Please design the red lower shell of a 1:87 rail inspection car: ribbed cabin, hood ahead, locker and open platform behind. x runs forward from the cabin's middle; heights start at the wheel flange tips.

- Deck below: top at 11.2, x -40.3 to 39.1, 23.6 wide, and 26.8 from x -23.7 forward. It has 2.6 mm holes at x -26.5 and 31.1.
- Cream top: 49.4 x 29 at height 21.7; its hood and locker covers sit at 20.2.
- Buffer pegs, 0.95 x 2.4: seats at x -46.6 and 45.2, y ±10, height 12.7.
- Lamp pegs, 1.4 thick: x -42.7 and 38.2, y ±7, height 17.3.
- Louvre panels in the hood sides: x 26.9 to 35.5, heights 12.7 to 19.
- Couplers swing under both ends, up to 8.5.

A hand may press on the top with 50 N. Keep within 35 mm width. We need 20,000 a year.

The shell is mostly visible relief, in one colour, 20,000 times a year. That suits ABS coloured through and injection moulded. The core forms the hollow; slides form the ribs, planks and buffer stocks, which a vertical draw couldn't release.

The side walls of cabin and hood are 1.1 mm at the core's foot and thicken slightly upward with its 0.5 degree draft. Each cabin side has 14 half-round ribs at 0.9 mm pitch, on a panel set 0.25 mm behind the corner posts.

Two bosses stand over the deck's holes for tapping screws from below. They are tied to the hood's nose and the locker's end wall. Even if they alone carried the 50 N, they would see under 2.5 MPa.

The buffer stocks are 2.8 mm across at the tip. Their 1.0 mm holes leave a 0.9 mm wall, and are 3.0 mm deep, so a gate stub on the 2.4 mm peg can't hold the buffer off its seat. The handrails bring the width to 31.3 mm.

CAD program (CadQuery, mm):

```python
"""Body."""

from math import radians, tan
import cadquery as cq

WALL, DRAFT, PLAY, CEMENT = 1.0, 1, 0.1, 0.1
SIDES = 1, -1  # the car's right side (-y), then its left
GATE_W, GATE_SINK = 3, 0.5  # width of the large mouldings' gates, and depth of a pocket for a gate's stub
MID = 2.3
CABIN_L, CABIN_W, SKIRT, WAIST, PANEL_Y = 50, 30, 8.5, 21.7, 14.75
BODY_WALL, CORE_DRAFT = 1.1, 0.5
RIBS, RIB_PITCH, RIB_R, TOP_RIB = 14, 0.9, 0.25, 21.3
DOOR, HANDLE_X, HANDLE_Z, RAIL_X, RAIL_Z, RAIL_L, RAIL_OUT = (-9.8, -0.9), -2.3, 20.2, 1.5, 17.5, 8.3, 0.9
DOOR_SHIFT = {1: 0, -1: -4.5}  # the left door lies further back
HOOD_Y, NOSE, NOSE_R, HOOD_TOP, HOOD_SEAM, LOCKER_Y, LOCKER_X = 11.7, 38.2, 1.3, 20.2, 36.6, 9, -28.9
LOUVRE = (26.9, 12.7), (30.9, 12.7), (31.3, 15.4), (35.5, 15.4), (35.5, 19), (27.8, 19)
PLATFORM_Y, PLATFORM_Z, SILL_TOP, BOARD_END, RELIEF = 13.1, 9, 10.3, -26.8, 0.3
PLANKS, PLANK_JOINTS, BOARD_HINGES = (-39.6, -27.6), (12, 12.85), (-37, -30)
REAR_FACE, REAR_BACK, FRONT_BACK, FRONT_FACE = -42.7, -40.5, 39.3, 41.3
BEAM_TOP, BEAM_Y, MARKER_TOP, MARKER_W, BRIDGE_Y = 14.2, 13.5, 17.6, 1.2, 7
MARKER_X, MARKER_FOOT = FRONT_BACK + BEAM_Y * tan(radians(DRAFT)), 2.8  # a gusset stands inboard of each marker post
BUFFER_Y = 10
BUFFER_Z = 12.7
STOCK_D = 2.8
STOCK_L = 3.9
LAMP_Y, LAMP_Z, LAMP_PEG, UPRIGHT_R, UPRIGHT_FOOT, BEAM_DIP, BOLT_DROP = 7, 17.3, 1.4, 2.1, 15, 13.3, 2.1
BUFFER_PEG, BUFFER_PEG_L = 0.95, 2.4
HOOD_ROWS = (23.5, 12.1, 1.6), (31.1, 12, 1.5), (38.7, 11.9, 1.1)  # x, half width, height
LID_ROWS = (-23.5, 9.5, 2.2), (-26.4, 9.45, 2.2), (-29.3, 9.4, 1.7)
DECK = 10
DECK_TOP = 11.2
BOARD_Y = 13.4
FRAME_OUT = 11.8
PILOT = 1.7
BOSS_D = 4.4
BODY_SCREWS = (MID - 28.8, MID + 28.8)


def slope(angle):
    return tan(radians(angle))


def block(x0, x1, y0, y1, z0, z1):
    """A box between limits."""
    middle = ((x0 + x1) / 2, (y0 + y1) / 2, (z0 + z1) / 2)
    return cq.Workplane("XY", origin=middle).box(abs(x1 - x0), abs(y1 - y0), abs(z1 - z0))


def tapered(x0, x1, half, radius, z0, z1, end_lean=DRAFT, side_lean=DRAFT):
    """A round-cornered block whose ends and sides lean in from z0 to z1."""
    outlines = []
    for z in z0, z1:
        rise = abs(z - z0)
        outline = (
            cq.Sketch()
            .rect(x1 - x0 - 2 * rise * slope(end_lean), 2 * (half - rise * slope(side_lean)))
            .vertices()
            .fillet(radius)
        )
        outlines.append(outline.moved(cq.Location(((x0 + x1) / 2, 0, z))))
    return cq.Workplane("XY").placeSketch(*outlines).loft(ruled=True)


def deck_room(play=0):
    rear = block(REAR_BACK + 2 * (PLAY - play), 0, -FRAME_OUT - play, FRAME_OUT + play, SKIRT, DECK_TOP)
    front = block(BODY_WALL + 2 * PLAY - CABIN_L / 2 - play, FRONT_BACK - 2 * (PLAY - play),
                  -BOARD_Y - play, BOARD_Y + play, SKIRT, DECK_TOP)
    return rear.union(front)


def body_room():
    """The hollow of cabin, hood and locker, round the two screw bosses."""
    height = WAIST - DECK_TOP
    foot_d = BOSS_D - 2 * height * slope(CORE_DRAFT)
    rear_boss = (
        cq.Workplane("XY", origin=(BODY_SCREWS[0] - BOSS_D / 2, 0, DECK_TOP))
        .slot2D(BOSS_D + foot_d, foot_d)
        .workplane(offset=height)
        .slot2D(2 * BOSS_D, BOSS_D)
        .loft(ruled=True)
    )
    front_boss = cq.Solid.makeCone(foot_d / 2, BOSS_D / 2, height, cq.Vector(BODY_SCREWS[1], 0, DECK_TOP))
    return (
        tapered(BODY_WALL - CABIN_L / 2, CABIN_L / 2 - BODY_WALL, PANEL_Y - BODY_WALL, 0.3, SKIRT, WAIST, CORE_DRAFT, CORE_DRAFT)
        .union(tapered(0, NOSE - BODY_WALL, HOOD_Y - BODY_WALL, 0.4, DECK_TOP, WAIST, CORE_DRAFT, CORE_DRAFT))
        .union(tapered(LOCKER_X + BODY_WALL, 0, LOCKER_Y - BODY_WALL, 0.3, DECK_TOP, WAIST))
        .cut(rear_boss)
        .cut(front_boss)
        .cut(tapered(BODY_SCREWS[1], NOSE, 0.65, 0.2, WAIST, DECK_TOP, CORE_DRAFT, CORE_DRAFT))
    )


def buffer_stock():
    """A gusseted stock along z, and the bolt head below it."""
    gusset = (
        cq.Workplane("XZ")
        .polyline([(-2.1, 0), (2.1, 0), (1.3, 2.3), (-1.3, 2.3)])
        .close()
        .extrude(0.25, both=True)
    )
    peg_hole = (
        cq.Workplane("XY", origin=(0, 0, STOCK_L))
        .circle((BUFFER_PEG + CEMENT / 2) / 2)
        .extrude(-(BUFFER_PEG_L + GATE_SINK + PLAY))  # with room for the stub of the buffer's gate
    )
    return (
        cq.Workplane(obj=cq.Solid.makeCone(STOCK_D / 2 + STOCK_L * slope(0.6), STOCK_D / 2, STOCK_L))
        .union(gusset)
        .cut(peg_hole)
        .union(cq.Workplane(obj=cq.Solid.makeCone(0.4, 0.25, 0.6, cq.Vector(0, -BOLT_DROP, 0))))
    )


def facing(way, x, y, z):
    """A plane whose z points along the track: forward for way 1, back for -1."""
    return cq.Plane(origin=(x, y, z), xDir=(0, way, 0), normal=(way, 0, 0))


half = CABIN_L / 2

# Rear beam with the lamp uprights
body = (
    cq.Workplane("YZ", origin=(REAR_FACE, 0, 0))
    .moveTo(0, PLATFORM_Z)
    .lineTo(BEAM_Y, PLATFORM_Z)
    .lineTo(BEAM_Y, BEAM_TOP)
    .lineTo(LAMP_Y + UPRIGHT_R + 0.1, BEAM_TOP)
    .lineTo(LAMP_Y + UPRIGHT_R, LAMP_Z)
    .threePointArc((LAMP_Y, LAMP_Z + UPRIGHT_R), (LAMP_Y - UPRIGHT_R, LAMP_Z))
    .lineTo(LAMP_Y - UPRIGHT_R - 0.1, UPRIGHT_FOOT)
    .lineTo(1, BEAM_DIP)
    .lineTo(0, BEAM_DIP)
    .close()
    .extrude(REAR_BACK - REAR_FACE)
    .mirror("XZ", union=True)
)
lean = (
    cq.Workplane("XZ")
    .polyline([(REAR_BACK, DECK_TOP), (REAR_BACK + 1, DECK_TOP), (REAR_BACK + 1, WAIST),
               (REAR_BACK - (WAIST - DECK_TOP) * slope(2 * DRAFT), WAIST)])
    .close()
    .extrude(CABIN_W, both=True)
)
body = body.cut(lean)

# Platform sides on their sills, tied to the locker
body = (
    body
    .union(block(REAR_FACE + WALL, WALL / 2 - half, -PLATFORM_Y, PLATFORM_Y, PLATFORM_Z, SILL_TOP))
    .union(block(REAR_FACE + WALL, BOARD_END, -PLATFORM_Y, PLATFORM_Y, SILL_TOP, BEAM_TOP))
    .cut(block(REAR_BACK, BOARD_END - BODY_WALL, -FRAME_OUT - PLAY, FRAME_OUT + PLAY, DECK_TOP, BEAM_TOP))
)

# Cabin, locker and hood
body = (
    body
    .union(tapered(-half, half, CABIN_W / 2, 0.7, SKIRT, WAIST, CORE_DRAFT, 0))
    .union(tapered(LOCKER_X, 0, LOCKER_Y, 0.5, DECK_TOP, HOOD_TOP))
    .union(tapered(0, NOSE, HOOD_Y, NOSE_R, DECK_TOP, HOOD_TOP, 0, 0))
)

# Front beam, bridged to the nose
beam = (
    cq.Workplane("XY", origin=(0, 0, DECK))
    .polyline([(FRONT_BACK, 0), (MARKER_X, -BEAM_Y), (FRONT_FACE, -BEAM_Y), (FRONT_FACE, BEAM_Y), (MARKER_X, BEAM_Y)])
    .close()
    .extrude(BEAM_TOP - DECK)
)
bridge = block(NOSE, MARKER_X, -BRIDGE_Y, BRIDGE_Y, DECK_TOP, BEAM_TOP).cut(
    block(NOSE, MARKER_X, BODY_WALL - BRIDGE_Y, BRIDGE_Y - BODY_WALL, DECK_TOP, BEAM_TOP - BODY_WALL)
)
body = body.union(beam).union(bridge)

# Hollow, and the seats for the deck, the hood top and the locker lid
hood_seat, lid_seat = HOOD_ROWS[0][1] + CEMENT, LID_ROWS[0][1] + CEMENT
gate = GATE_W / 2 + GATE_SINK
pilots = (
    cq.Workplane("XY", origin=(0, 0, DECK_TOP))
    .pushPoints([(x, 0) for x in BODY_SCREWS])
    .circle(PILOT / 2 + 0.03)
    .extrude(HOOD_TOP - DECK_TOP, taper=0.6)
)
body = (
    body
    .cut(body_room())
    .cut(deck_room(PLAY))
    .cut(block(REAR_BACK - GATE_SINK, REAR_BACK, -gate, gate, SKIRT, DECK_TOP))  # pocket for the stub of the chassis's gate
    .cut(block(0, NOSE, -hood_seat, hood_seat, HOOD_TOP, WAIST))
    .cut(block(LOCKER_X, 0, -lid_seat, lid_seat, HOOD_TOP, WAIST))
    .cut(pilots)
)

stock = buffer_stock().val()
for side in SIDES:
    # Ribbed panel between the corner posts, with door beads, handle and grab rail
    panel_y, shift = -side * PANEL_Y, DOOR_SHIFT[side]
    body = body.cut(block(WALL - half, half - WALL, panel_y, panel_y - side, SKIRT, WAIST))
    ribs = (
        cq.Workplane("YZ")
        .pushPoints([(panel_y, TOP_RIB - k * RIB_PITCH) for k in range(RIBS)])
        .circle(RIB_R)
        .extrude(half - WALL, both=True)
    )
    body = body.union(ribs)
    bead_y = panel_y - side * 0.35
    for x in DOOR:
        body = body.union(block(shift + x - 0.2, shift + x + 0.2, panel_y, bead_y, SKIRT, WAIST))
    body = body.union(
        block(shift + HANDLE_X - 0.5, shift + HANDLE_X + 0.5, panel_y, bead_y, HANDLE_Z - 1.1, WAIST)
    )
    fittings = (
        cq.Workplane("XZ", origin=(shift, panel_y, 0))
        .pushPoints([(HANDLE_X, HANDLE_Z)])
        .slot2D(1.8, 0.5, 90)
        .extrude(side * RAIL_OUT)
        .pushPoints([(RAIL_X, RAIL_Z)])
        .slot2D(RAIL_L, 0.6, 90)
        .extrude(side * RAIL_OUT)
        .pushPoints([(HANDLE_X, HANDLE_Z - 0.6)])
        .circle(0.38)
        .extrude(side * RAIL_OUT)
    )
    body = body.union(fittings)

    # Drop side: sill, frame, plank joints and hinges
    board_y = -side * PLATFORM_Y
    relief_y = board_y - side * RELIEF
    frame = block(REAR_BACK + 0.25, BOARD_END, board_y, relief_y, SILL_TOP + 0.25, BEAM_TOP).cut(
        block(*PLANKS, board_y, relief_y, DECK_TOP, BEAM_TOP - 0.55)
    )
    body = body.union(frame).union(
        block(REAR_BACK - PLAY, WALL / 2 - half, board_y, relief_y, PLATFORM_Z, SILL_TOP)
    )
    for z in PLANK_JOINTS:
        body = body.cut(block(*PLANKS, board_y, board_y + side * RELIEF / 2, z - RELIEF / 2, z + RELIEF / 2))
    hinges = (
        cq.Workplane("XZ", origin=(0, board_y, 0))
        .pushPoints([(x, SILL_TOP + 0.1) for x in BOARD_HINGES])
        .slot2D(2.1, 0.5)
        .extrude(side * 2 * RELIEF)
    )
    body = body.union(hinges)

    # Louvre opening, hood seam and marker post
    hood_y = -side * HOOD_Y
    louvre = (
        cq.Workplane("XZ", origin=(0, hood_y, 0))
        .polyline(LOUVRE)
        .close()
        .offset2D(CEMENT, "intersection")
        .extrude(-side * 2 * WALL)
    )
    body = body.cut(louvre).cut(
        block(HOOD_SEAM - 0.12, HOOD_SEAM + 0.12, hood_y, hood_y + side * RELIEF / 2, DECK_TOP, HOOD_TOP)
    )
    marker_y = -side * BEAM_Y
    post = (
        cq.Workplane("YZ", origin=(MARKER_X, marker_y, 0))
        .polyline([(0, BEAM_TOP), (side * MARKER_FOOT, BEAM_TOP), (side * MARKER_W, MARKER_TOP - 0.4), (0, MARKER_TOP - 0.4)])
        .close()
        .extrude(MARKER_W)
    )
    body = body.union(
        block(MARKER_X - 0.1, MARKER_X + MARKER_W + 0.1, marker_y, marker_y + side * MARKER_W, MARKER_TOP - 0.4, MARKER_TOP)
    ).union(post)
    for way, x in (1, FRONT_FACE), (-1, REAR_FACE):
        place = cq.Location(facing(way, x, side * BUFFER_Y, BUFFER_Z))
        body = body.union(cq.Workplane(obj=stock.moved(place)))
    for way, x in (1, NOSE), (-1, REAR_FACE):
        body = body.cut(
            cq.Workplane(facing(way, x, side * LAMP_Y, LAMP_Z)).circle((LAMP_PEG + CEMENT) / 2).extrude(-2.5)
        )

result = body
```
